- Takes the pull of a mains cable so that it never reaches the wiring.
- Datum: centre of a round housing's underside, 137 mm across.
- Fixed by two M4 screws at x = 52, y = ±6, which reach 8 mm below the housing.
- Holds a nylon gland, M12 × 1.5, thread 10 mm long, pointing out along +X at z = −20.5. Its locknut, 18 mm across flats and 5 mm thick, sits on the inner side.
- The table is at z = −32. A foot of 50 mm radius covers it up to z = −26.
- Load: 60 N outward on the cable.
- Dry room, about 45 °C.
- 20 a year.

The pull acts 20.5 mm below the screws, which suggests an L: an upright for the gland and a foot for the screws. It is milled from one aluminium block, 17 × 22 × 30 mm, since a bent sheet would be too thin for M4 threads.

The foot is 9 mm thick and takes the full 8 mm of screw. The upright is 5 mm, so with the locknut it uses exactly the gland's 10 mm of thread. It ends 2 mm above the table. The locknut's corners clear the foot by 1 mm.

Strength is no issue. Bending where upright meets foot is 60 × 11.5 / 92 = 7.5 MPa. The bracket pivots on its outer edge, 12 mm from the screws, and loads the pair with 60 × 20.5 / 12 = 103 N. The gland hole is 12.2 mm. The finish is teal anodising.

CAD program (build123d, mm):

```python
"""Cable bracket; x = 0 is its outer face, 64 mm from the housing's centre, and z = 0 its top, on the housing's underside."""

from build123d import *

BRACKET_W = 22
BRACKET_H = 30
BRACKET_T = 5
BRACKET_CORNER = 1
FOOT_L, FOOT_T, FOOT_SCREW_X, FOOT_PITCH = 17, 9, -12, 12
GLAND_DROP = 20.5
GLAND_HOLE = 12.2
FOOT_HOLES = [(FOOT_SCREW_X, side * FOOT_PITCH / 2) for side in (-1, 1)]

with BuildPart() as bracket:
    for length, height in (BRACKET_T, BRACKET_H), (FOOT_L, FOOT_T):
        with BuildSketch():
            RectangleRounded(length, BRACKET_W, BRACKET_CORNER, align=(Align.MAX, Align.CENTER))
        extrude(amount=-height)
    with Locations(FOOT_HOLES):
        Hole(4 / 2)
    with Locations(Pos(Z=-GLAND_DROP) * Rot(Y=90)):
        Hole(GLAND_HOLE / 2)

result = bracket.part
```
